The tilt gear of a robot wrist is open on its outer side and needs a closure that keeps its grease in and clamps its rigid ring. From the ring's outer face, the ring is 60 mm across and 5 mm thick, with eight plain holes for M3 on a 54 mm circle; behind it, M3 threads 6 mm deep lie in a 64 mm boss whose rim stands 3.5 mm below the ring's face. The ring's inner face is bedded on flange sealant. The joint peaks at 35 N m, which only friction under the ring carries, and technicians must be able to free the joint by hand when there is no power. A 45 × 1.5 mm O-ring is available, nothing that turns stands above the ring's face, and the yearly need is 20.

The closure has to press on the ring and nowhere else. I turn it from 6061 as a 64 mm cap whose skirt reaches over the ring and stops 0.2 mm short of the boss, so all the screw force goes through the ring.

Eight screws share 35 N m at 27 mm: 162 N each. With a friction of 0.1, as sealant lies under the ring, each must clamp with 1.6 kN, which an M3 of class 8.8 gives, at about 2 kN. M3 × 12 screws pass through 1.9 mm under their heads and the 5 mm ring, and grip 5.1 mm in the boss. The heads are sunk. Taking out these eight screws frees the ring, and the joint then turns by hand, but only if the sealant under the ring never sets: one that cures to even 1 N/mm² would hold the seat's 1000 mm² with 27 N m. So a non-setting sealant must be used there. With the ring free, the motor's brake no longer holds the wrist, which can drop with its tool: prop both before loosening the screws.

A room 48 mm across and 1.2 mm deep squeezes the O-ring's cord by 0.3 mm, or 20%, against the ring's face. It lies inside the screw circle, so grease can't reach the holes over this face. Above it, 3.8 mm of metal remains.

The part in OpenSCAD (millimetres):

```openscad
/* Gear cover. The round cover on the tilt gear. With its screws out the gear's ring is free, and the wrist tilts by hand without power, or drops if it isn't propped.
z = 0 is the motor flange's face; the ring's outer face lies at z = 34.5, and +z points outward. */

$fn = 96;
eps = 0.01;

BREAK = 0.3;
CLEARANCE = 3.4;        // M3
COUNTERBORE = 6;
EIGHTHS = [for (k = [0:7]) 22.5 + 45 * k];

ring_d = 60;
ring_r = 27;
cup_seat = 22;
cup_length = 12.5;
ring_t = 5;
gear_end = cup_seat + cup_length;
ring_at = gear_end - ring_t;

DRUM_D = 64;
SIDE_COVER_T = 8.5;
RING_RECESS = 1.5;
RING_UNDER_HEAD = 1.9;
SKIRT_GAP = 0.2;
ORING_D = 48;
ORING_ROOM = 1.2;
TOP_CHAMFER = 1;

DRUM_END = ring_at + RING_RECESS;       // the boss's rim
GEAR_COVER_TOP = DRUM_END + SIDE_COVER_T;


// A cap on a wrist gear: its skirt hides the rigid ring, and its O-ring lies in a shallow room.
module gear_cap(top) {
    skirt = DRUM_END + SKIRT_GAP;
    rotate_extrude()
        polygon([
            [DRUM_D / 2 - BREAK, skirt],
            [DRUM_D / 2, skirt + BREAK],
            [DRUM_D / 2, top - TOP_CHAMFER],
            [DRUM_D / 2 - TOP_CHAMFER, top],
            [0, top],
            [0, gear_end + ORING_ROOM],
            [ORING_D / 2, gear_end + ORING_ROOM],
            [ORING_D / 2, gear_end],
            [ring_d / 2, gear_end],
            [ring_d / 2, skirt + BREAK],
            [ring_d / 2 + BREAK, skirt]
        ]);
}

module gear_cap_screws(top, under_head = RING_UNDER_HEAD) {
    for (a = EIGHTHS)
        rotate([0, 0, a])
            translate([ring_r, 0, gear_end]) {
                translate([0, 0, -eps])
                    cylinder(d = CLEARANCE, h = top - gear_end + 2 * eps);
                translate([0, 0, under_head])
                    cylinder(d = COUNTERBORE, h = top - gear_end - under_head + eps);
            }
}

difference() {
    gear_cap(GEAR_COVER_TOP);
    gear_cap_screws(GEAR_COVER_TOP);
}
```
